- Job: outer wall of a box girder along one side of a 10 t rail cart. Datum: mid-length, rail top.
- Above it: deck, underside at 490 mm. At its ends: end plates, inner faces at x = ±1,485.
- Wheel pins at x = ±1,110, height 150. Each pin's 75 mm head sits in a boss, 205 across and centred at height 172, on the outer face. That seat is bored after the frame is welded.
- The girder's bottom flange is 1,300 long about the middle, underside at 188, and joins the inner face.
- Load: up to 39 kN upward at one boss; 16.5 kN m of bending at mid-length.
- Keep at least 85 above the rail top.
- Indoors, dusty. 100 a year.

The plate mostly works as a deep beam, so I use 12 mm S235, laser-cut, welded and then painted. It fills the height from 100 to 490 and the full 2,970 between the end plates.

The lower edge has a sloping cut-out, 1,510 long below, 1,300 above and 80 high. Its top at 180 leaves 8 mm under the flange for the weld. The remaining 310 of depth has a section modulus of 12 x 310² / 6 = 192 cm³, so 16.5 kN m gives 86 MPa without counting deck or flange.

The two pin holes are 83 mm, not 75. The boss alone carries the pin's head, and the 4 mm all round keeps the boring tool off this plate even if welding shifts it. Only 8.5 mm of plate stays below each hole, so the load has to enter through the boss's weld higher up.

The model, in CadQuery:

```python
"""Side plate. The outer web of a box girder, drawn lying flat: y is the height above the rail top, z runs through the thickness."""

import cadquery as cq

DECK_Z = 500
PLATE_T = 10
WEB_T = 12
FRAME_Z = DECK_Z - PLATE_T
SKIRT_Z = 100
END_X = 1495
END_IN = END_X - PLATE_T
SIDE_CUT = (1510, 1300, 80)
AXLE_X = 1110
WHEEL_D = 300
AXLE_Z = WHEEL_D / 2
HEAD_D = 75
BORE_CLEAR = 8


def cut_out(cut):
    """The corners of a sloping cut-out in a plate's lower edge."""
    below, above, rise = cut
    return [(-below / 2, SKIRT_Z), (-above / 2, SKIRT_Z + rise), (above / 2, SKIRT_Z + rise), (below / 2, SKIRT_Z)]


GIRDER_OUTLINE = [(-END_IN, SKIRT_Z), *cut_out(SIDE_CUT), (END_IN, SKIRT_Z), (END_IN, FRAME_Z), (-END_IN, FRAME_Z)]
AXLES = [(-AXLE_X, AXLE_Z), (AXLE_X, AXLE_Z)]

result = (
    cq.Workplane("XY")
    .polyline(GIRDER_OUTLINE)
    .close()
    .pushPoints(AXLES)
    .circle((HEAD_D + BORE_CLEAR) / 2)
    .extrude(WEB_T)
)
```
